- Upright housing of a lifting axis. It rides on a cross carriage and holds guides, motor and belt.
- Datum: x down from the motor shaft, y right of the centreline, z forward from the motor's flange face.
- Cross carriage: face at z −29; M5 screws at x 62 and 168, y ±27; 4 mm dowels at (71, 27) and (159, −27).
- Motor: NEMA 23, 56.4 mm square, 88 deep, at y −4; shifts 2 mm either way along x. Its M4 screws pass through the floor into a loose yoke in front.
- Idler pin: 6 mm, at x 216, y −4. Its M5 nut, 11.8 mm across the flange, goes on from behind.
- Two 15 mm rails, 210 long, y ±24.5, base at z 35, M3 every 40 mm, middle at x 117.
- Carriage: 92 mm long, travel 106, buffers 50 mm above and 30 below. Its 19.5 mm belt arm passes between the rails.
- End caps: M6 at y ±38, z −19 and 23.
- Home sensor, on the front of the floor: M3 at x 27, y −8 and 0; its plug comes from behind at x 33, y −4.
- Motor hood, 1.5 mm sheet: M3 into both sides at x −12 and 22, z −19.
- Moving load 5 kg; belt force 125 N.
- 600 a year.

Carriage, travel and buffers add up to 92 + 106 + 50 + 30 = 278 mm, and that is the length. Milled from solid it would start as 5.4 kg of bar, most of it chips. A 6063 extrusion, 92 mm wide and 78 deep, brings the cells with it and leaves only seats and holes to mill.

In front, two ledges 6 mm thick carry the rails against 2.5 mm shoulders, with a 34 mm slot between them for the belt arm. Behind them a 5 mm floor holds motor and idler pin, and the belt runs in the cell between.

The back wall is 4 mm, too thin for the M5 screws that carry everything. At y ±27 it thickens to 12 mm ribs, which take threads and dowels. Its top end is cut open 58 mm wide so that the motor goes in from behind. Four bores run the full length in the section, so the ends only need M6 taps.

The part in CadQuery (millimetres):

```python
"""Z body."""

import math
import cadquery as cq

SIDES = (-1, 1)


def pair(half, middle=0):
    return middle - half, middle + half


PITCH = {3: 0.5, 4: 0.7, 5: 0.8, 6: 1, 8: 1, 10: 1}  # M8 and M10 are fine threads
LEAD_IN = 0.3
SLIPPED = {4: 4.05, 5: 5.05, 6: 6.05}
FLOOR, MOTOR_END, TENSION = 5, 32, 2
MOTOR_PITCH = 47.14
MOTOR_PILOT = 38.1
PIN_PILOT = 6
CLAMP_L = 46
BUFFER_H = 10
SENSOR_L, SENSOR_GAP = 12, 5  # from the jaw, as the buffer touches; a crash at full speed squeezes the buffer by 2.7
SENSOR_HOLE = 8
RAIL_W = 15
RAIL_PITCH = 40
SHOULDER = 2.5

BEAM_H, BEAM_Z = 92, 435
BEAM_BACK, BEAM_WALL, LEDGE, LEDGE_T, BEAM_LIP, BEAM_SLOT, BEAM_RAIL = -29, 4, 35, 6, 49, 34, 24.5
BEAM_PORTS = [(y, z) for y in pair(38) for z in (-19, 23)]
BEAM_RIB = 27
RIB_T = 12
WINDOW_W = 58
WINDOW_END = 52
PLUG_HOLE = 12.5
CARRIAGE_L = 92
Z_MOTOR_Z = 550
Z_L = 278

DRIVE_Y = -4
CENTRES = 216
POSTS = (40, 20)
RAIL_L = 210
# 100 of travel in use, 106 between the buffers
NEAR = CARRIAGE_L / 2 + POSTS[0] + BUFFER_H - MOTOR_END
FAR = Z_L - MOTOR_END - (CARRIAGE_L / 2 + POSTS[1] + BUFFER_H)
SENSOR_X = NEAR - (CLAMP_L + SENSOR_L) / 2 - SENSOR_GAP
RAIL_HOLES = int((RAIL_L - 12) // RAIL_PITCH) + 1
CROSS_X = Z_MOTOR_Z - BEAM_Z  # the middle of the cross carriage, along this body


def outline(points):
    """A closed outline through (x, y) or (x, y, corner radius)."""
    wire = cq.Wire.makePolygon([cq.Vector(*point[:2]) for point in points], close=True)
    for x, y, radius in (point for point in points if len(point) == 3):
        corner = min(wire.Vertices(), key=lambda v: math.hypot(v.X - x, v.Y - y))
        wire = wire.fillet2D(radius, [corner])
    return wire


def both_sides(half):
    return half + [(-x, *rest) for x, *rest in reversed(half)]


def beam_section():
    """Three cells: rails in front, the belt between ledges and floor, motor and cables behind."""
    inner, shoulder = BEAM_H / 2 - BEAM_WALL, BEAM_RAIL + RAIL_W / 2
    back, under = BEAM_BACK + BEAM_WALL, LEDGE - LEDGE_T
    profile = both_sides([
        (BEAM_H / 2, BEAM_BACK, 1.5), (BEAM_H / 2, BEAM_LIP, 1), (inner, BEAM_LIP, 1),
        (inner, LEDGE + SHOULDER, 0.5), (shoulder, LEDGE + SHOULDER), (shoulder, LEDGE),
        (BEAM_SLOT / 2, LEDGE), (BEAM_SLOT / 2, under, 1), (32, under, 1),
        (32, 17, 4), (inner, 17, 1), (inner, FLOOR, 1),
    ])
    cell = both_sides([
        (inner, 0, 1), (inner, -13, 1), (33, -13, 2), (33, -17, 1), (22, -17, 2), (22, back, 1),
    ])
    return (
        cq.Sketch()
        .face(outline(profile))
        .face(outline(cell[::-1]), mode="s")
        .push(BEAM_PORTS)
        .circle((6 - PITCH[6]) / 2, mode="s")
        .reset()
    )


def at(plane, x, y, z):
    return cq.Workplane(plane, origin=(x, y, z))


motor_window = (
    cq.Workplane("XY")
    .box(MOTOR_END + 20 + WINDOW_END, WINDOW_W, -BEAM_BACK, centered=False)
    .edges("|Z")
    .fillet(7)
    .translate((-MOTOR_END - 20, DRIVE_Y - WINDOW_W / 2, BEAM_BACK))
)

body = at("YZ", -MOTOR_END, 0, 0).placeSketch(beam_section()).extrude(Z_L).cut(motor_window)

# What the floor of every axis profile gets: the motor's oblong and screw holes, the idler's seat, the sensor's threads and cable hole.
body = (
    body.copyWorkplane(at("XY", 0, DRIVE_Y, 0))
    .pushPoints([(0, 0)])
    .slot2D(2 * TENSION + MOTOR_PILOT + 0.1, MOTOR_PILOT + 0.1)
    .cutBlind(FLOOR)
    .copyWorkplane(at("XY", 0, DRIVE_Y, 0))
    .rarray(MOTOR_PITCH, MOTOR_PITCH, 2, 2)
    .circle((4 + 2 * TENSION) / 2)
    .cutBlind(FLOOR)
    .copyWorkplane(at("XY", CENTRES, DRIVE_Y, FLOOR))
    .pushPoints([(0, 0)])
    .cskHole(PIN_PILOT, PIN_PILOT + 2 * LEAD_IN, 90, depth=FLOOR)
    .copyWorkplane(at("XY", SENSOR_X, DRIVE_Y, FLOOR))
    .pushPoints([(-3, y) for y in pair(4)])
    .circle(3 / 2)
    .cutBlind(-FLOOR)
    .copyWorkplane(at("XY", SENSOR_X, DRIVE_Y, FLOOR))
    .pushPoints([(3, 0)])
    .circle(SENSOR_HOLE / 2)
    .cutBlind(-FLOOR)
)

# Rail screws
body = (
    body.copyWorkplane(at("XY", (NEAR + FAR) / 2, 0, LEDGE))
    .rarray(RAIL_PITCH, 2 * BEAM_RAIL, RAIL_HOLES, 2)
    .circle(3 / 2)
    .cutBlind(-LEDGE_T)
)

# Threads in both ends
for x, depth in ((-MOTOR_END, 15), (Z_L - MOTOR_END, -15)):
    body = body.copyWorkplane(at("YZ", x, 0, 0)).pushPoints(BEAM_PORTS).circle(6 / 2).cutBlind(depth)

# Idler access
body = (
    body.copyWorkplane(at("XY", CENTRES, DRIVE_Y, BEAM_BACK))
    .pushPoints([(0, 0)])
    .circle(PLUG_HOLE / 2)
    .cutBlind(BEAM_WALL)
)

# The dowels square this body on the cross carriage, the bolts hold it there
back_face = cq.Workplane(cq.Plane(origin=(CROSS_X, 0, BEAM_BACK), xDir=(1, 0, 0), normal=(0, 0, -1)))
body = (
    body.copyWorkplane(back_face)
    .pushPoints([(side * 44, side * BEAM_RIB) for side in SIDES])
    .cskHole(SLIPPED[4], SLIPPED[4] + 2 * LEAD_IN, 90, depth=RIB_T)
    .copyWorkplane(back_face)
    .rarray(2 * 53, 2 * BEAM_RIB, 2, 2)
    .circle(5 / 2)
    .cutBlind(-RIB_T)
)

# Hood screws, into the lower ports
for side in SIDES:
    body = (
        body.copyWorkplane(at("XZ", 0, side * BEAM_H / 2, 0))
        .pushPoints([(x, BEAM_PORTS[0][1]) for x in (-12, 22)])
        .circle(3 / 2)
        .cutBlind(side * (BEAM_H / 2 + BEAM_PORTS[0][0]))
    )

result = body
```
